A robot's chest plate has a slot for a depth camera, and this piece frames it, hiding the raw edge and the space behind. The slot is 120.4 × 40.4 mm with round ends, in a 2.5 mm thick plastic plate that curves back by about 3 mm at 60 mm from its middle. The camera's front, 90 × 25 mm with round ends, lies about 9 mm behind the plate's outer face and must see out unobstructed. The frame is fixed from behind, is seen at close range and carries no load; 20 are needed a year.

The frame has to locate in the slot, stay on without visible screws and open outward for the camera.

A raised rim fills the slot with 0.4 mm of clearance all round and ends 0.3 mm below the plate's outer face, so it can't stand proud. Behind the plate a flange of 130 × 50 mm overlaps the slot's edge by 4.8 mm for the glue. Both follow the plate's curve; a flat flange would touch only in places.

The opening is a funnel. It is about 105 × 25 mm at the back, close to the camera's outline, and widens by about 5 mm a side over its 7 mm of depth. That is some 35° from the line of sight. Straight walls would clear the picture too: 12.5 mm above and below the lenses' middle and ending about 10 mm ahead of it, they leave a view of some 50° each way, and a stereo camera of this size needs about 30°. The funnel raises that to some 60°, which leaves room for a camera that sits a little off.

Curved faces and a funnel are easy to print in PA12, and paint matches it to the chest.

CAD program (build123d, mm):

```python
"""Sensor bezel, in its place on the robot: z is the height above the soles, outward is -y, and the slot's middle is at x = 0, z = 1306."""

import math
from bisect import bisect
from functools import cache
from itertools import accumulate
from build123d import *

ADD, CUT, KEEP = Mode.ADD, Mode.SUBTRACT, Mode.INTERSECT


def across(axis, level=0):
    """The sketch plane at a level along an axis, or along a plane's normal."""
    if isinstance(axis, Plane):
        return axis.offset(level)
    return {"x": Plane.YZ.offset(level), "y": Plane.XZ.offset(-level), "z": Plane.XY.offset(level)}[axis]


def polar(radius, angle):
    return radius * math.cos(math.radians(angle)), radius * math.sin(math.radians(angle))


def lobes(*circles):
    """A sketch wrapped round circles (u, v, radius), given anticlockwise; radius 0 is a corner."""
    spans = []
    for (u, v, r), (p, q, s) in zip(circles, circles[1:] + circles[:1]):
        out = math.degrees(math.atan2(q - v, p - u) - math.acos((r - s) / math.hypot(p - u, q - v)))
        spans.append((Vector(u, v) + Vector(polar(r, out)), Vector(p, q) + Vector(polar(s, out))))
    with BuildSketch(mode=Mode.PRIVATE) as sketch:
        with BuildLine():
            for (a, b), (c, _) in zip(spans, spans[1:] + spans[:1]):
                Line(a, b)
                if (c - b).length > 0.001:
                    TangentArc(b, c, tangent=b - a)
        make_face()
    return sketch.sketch


def pad(axis, a, b, sketch, mode=ADD):
    """The sketch extruded from level a to level b."""
    start, end = across(axis, a), across(axis, b)
    extrude(start * sketch, abs(b - a), dir=(end.origin - start.origin).normalized(), mode=mode)


def hoop(z, x0, x1, y0, y1, fullness):
    a, b = (x1 - x0) / 2, (y1 - y0) / 2
    fine = [Vector(a * math.cos(t) ** (2 / fullness), b * math.sin(t) ** (2 / fullness)) for t in (k * math.pi / 400 for k in range(201))]
    run = [0, *accumulate((q - p).length for p, q in zip(fine, fine[1:]))]
    steps = [(bisect(run, s) - 1, s) for s in (run[-1] * (k + 0.5) / 6 for k in range(6))]
    quarter = [fine[i] + (fine[i + 1] - fine[i]) * ((s - run[i]) / (run[i + 1] - run[i])) for i, s in steps]
    points = [Vector(x0 + a + i * p.X, y0 + b + j * p.Y, z) for i, j in ((-1, 1), (-1, -1), (1, -1), (1, 1)) for p in quarter[:: i * j]]
    return Wire([Edge.make_spline(points, periodic=True, parameters=list(range(len(points) + 1)))])


def even(rows):
    """Rows at even steps, on curves that pass through the given ones and never overshoot them."""
    steps = [math.hypot(b[0] - a[0], max(abs(v - u) for u, v in zip(a[1:5], b[1:5]))) for a, b in zip(rows, rows[1:])]
    rates = [[(v - u) / h for u, v in zip(a, b)] for a, b, h in zip(rows, rows[1:], steps)]
    slopes = [rates[0], *([2 * p * q / (p + q) if p * q > 0 else 0 for p, q in zip(a, b)] for a, b in zip(rates, rates[1:])), rates[-1]]
    out, count = [], min(3 * len(rows), 30)
    for i in range(count):
        s, k = i * sum(steps) / (count - 1), 0
        while k < len(steps) - 1 and s > steps[k]:
            s, k = s - steps[k], k + 1
        t, h = s / steps[k], steps[k]
        weights = ((1 + 2 * t) * (1 - t) ** 2, t * t * (3 - 2 * t), t * (1 - t) ** 2 * h, t * t * (t - 1) * h)
        out.append([sum(w * v for w, v in zip(weights, values)) for values in zip(rows[k], rows[k + 1], slopes[k], slopes[k + 1])])
    return out


@cache
def skin(rows, wall=0.0, shut=(False, False)):
    """A smooth solid up through the rows. With a wall: the room inside it, which runs past each end (bottom, top) that isn't shut."""
    rows = even(rows)
    if wall:
        near = [(rows[max(k - 1, 0)], rows[min(k + 1, len(rows) - 1)]) for k in range(len(rows))]
        inner = []
        for row, (a, b) in zip(rows, near):
            leans = [way * (b[i] - a[i]) / (b[0] - a[0]) for i, way in ((1, 1), (2, -1), (3, 1), (4, -1))]
            sink = wall * math.sin(math.atan(sum(leans) / 4))
            inner.append([row[0] - sink, *(v + way * (wall * math.hypot(1, m) - sink * m) for v, m, way in zip(row[1:5], leans, (1, -1, 1, -1))), row[5]])
        for k, way in ((0, -1), (-1, 1)):
            inner[k][0] = rows[k][0] + way * (-wall if shut[k] else 0.5)
        rows = inner
    return Solid.make_loft([hoop(*row) for row in rows])


def centred(*rows):
    """Rows (z, half width, front, back, fullness) of a skin that is the same left and right."""
    return tuple((z, -half, half, -front, back, fullness) for z, half, front, back, fullness in rows)


TORSO_ROWS = centred((982, 97, 100, 92, 4.2), (1015, 121, 107, 102, 3.4), (1062, 152, 112, 112, 2.7), (1110, 147, 115, 117, 2.8), (1200, 142, 118, 120, 3), (1290, 142, 119, 120, 3),
                     (1360, 141, 111, 116, 3), (1415, 133, 93, 102, 3.1), (1450, 123, 72, 84, 3.2), (1466, 112, 56, 68, 3.2))  # from the sole
SLOT_H = 1306
CHEST_T = 2.5
SLOT = (40, 16)


def torso_skin(wall):
    return skin(TORSO_ROWS, wall, (False, True))


def panel(sketch, side, outer, inner):
    """What an outline cuts out of the front (-1) or back (1) of the torso, between two depths under its skin."""
    pad("y", 0, side * 200, sketch)
    add(torso_skin(outer), mode=KEEP)
    add(torso_skin(inner), mode=CUT)


def slot(more):
    return lobes((SLOT[0], SLOT_H, SLOT[1] + more), (-SLOT[0], SLOT_H, SLOT[1] + more))


with BuildPart() as bezel:
    panel(slot(9), -1, CHEST_T + 0.05, 7)
    with BuildPart():
        panel(slot(3.8), -1, 0.3, 6)
    loft([across("y", -121) * slot(4), across("y", -107) * slot(-6)], mode=CUT)

result = bezel.part
```
